- A moving table trips three slotted light switches as it passes; this part is what they see.
- Datum: the middle of the table saddle's flat underside. The land there is 50 mm long in the direction of travel.
- Switch slots run along the travel, centred under the datum. Each is 5 mm wide, with its mouth 8 mm and its floor 17 mm below the saddle.
- Limit switches are centred 17 mm beyond each end of travel. They should trip about 2 mm past the end and stay covered until the buffer is fully squeezed, 27 mm past it.
- Speed: 1,000 mm/s. No load but its own weight.
- Fine glass dust. 240 a year.

The switch timing fixes the length. At 30 mm, the leading edge reaches a limit switch 17 − 15 = 2 mm past the end of travel, and the trailing edge would leave it only at 32 mm, after the buffer has stopped the table.

A small angle in 1.5 mm DC01 is enough, laser cut and bent once. The blade is centred in the 5 mm slot with 1.75 mm each side. It ends 15 mm below the saddle: 7 mm into the slot and 2 mm off its floor.

The foot reaches 22 mm to one side and takes two M3 screws 10 mm apart, so the flag can't turn. The piece is tumbled to take off burrs, then zinc plated, which adds little thickness in the slot.

The model, in build123d:

```python
"""Y flag."""

import math
from functools import cache
from itertools import product as combinations
from build123d import *

DOWN = (0, 0, -1)
RIGHT = (1, 0, 0)
FRONT = (0, -1, 0)
CUT = Mode.SUBTRACT
STANDING = (Align.CENTER, Align.CENTER, Align.MIN)


def pm(half, middle=0):
    """The two places at half to each side of middle."""
    return middle - half, middle + half


def grid(xs, ys, zs):
    """All points of these coordinates, each a number or several."""
    return list(combinations(*(v if isinstance(v, (tuple, list)) else (v,) for v in (xs, ys, zs))))


CLEARANCE = {3: 3.4, 4: 4.5, 5: 5.5, 6: 6.6, 8: 9, 10: 11}
THIN = 1.5
BED = 570
SEAT_DEEP = 2
SEAT_Z = BED - SEAT_DEEP
BLOCK_TOP = 28
FLAG_HOLES = pm(5)
FLAG_L = 30
Y_SADDLE_Z = SEAT_Z + BLOCK_TOP


def rod(points, way, d, length, mode=Mode.ADD):
    with Locations(*[Location(Plane(p, z_dir=way)) for p in points]):
        Cylinder(d / 2, length, align=STANDING, mode=mode)


def drill(points, way, d, depth):
    rod(points, way, d, depth, CUT)


def clear(points, way, m, depth):
    drill(points, way, CLEARANCE[m], depth)


def trace(line, t, inset):
    """Draws a sheet's line with its bends, inset to the left, and gives its two ends. A third number is a bend's outer radius."""
    points = [Vector(p[:2]) for p in line]
    ways = [(b - a).normalized() for a, b in zip(points, points[1:])]
    lefts = [Vector(-w.Y, w.X) * inset for w in ways]
    start = last = points[0] + lefts[0]
    for k in range(1, len(points) - 1):
        turn = math.atan2(ways[k - 1].cross(ways[k]).Z, ways[k - 1].dot(ways[k]))
        radius = (line[k][2] if len(line[k]) > 2 else 2 * t) - t * (turn < 0)
        reach = radius * math.tan(abs(turn) / 2)
        a, b = points[k] - ways[k - 1] * reach + lefts[k - 1], points[k] + ways[k] * reach + lefts[k]
        if inset < radius or turn < 0:
            Line(last, a)
            TangentArc(a, b, tangent=ways[k - 1])
        else:  # further in than the bend's centre the line has a corner
            b = points[k] + (lefts[k - 1] + lefts[k]) / (1 + math.cos(turn))
            Line(last, b)
        last = b
    Line(last, points[-1] + lefts[-1])
    return start, points[-1] + lefts[-1]


def bent(plane, line, t, span, insets=None, mode=Mode.ADD):
    """Sheet of thickness t to the left of a line on a plane, over a span along the plane's normal."""
    with BuildSketch(plane.offset(min(span))) as section:
        with BuildLine():
            near, far = (trace(line, t, inset) for inset in insets or (0, t))
            Line(near[0], far[0])
            Line(near[1], far[1])
        make_face()
    extrude(section.sketch, abs(span[1] - span[0]), dir=plane.z_dir, mode=mode)


XZ = Plane((0, 0, 0), RIGHT, FRONT)  # sketch x, z; its normal points to the front


@cache
def make_y_flag():
    with BuildPart() as flag:
        bent(XZ, [(22, 0), (-THIN / 2, 0), (-THIN / 2, BED + 11 - Y_SADDLE_Z)], THIN, pm(FLAG_L / 2))
        clear(grid(14, FLAG_HOLES, 0), DOWN, 3, THIN)
    return flag.part


result = make_y_flag()
```
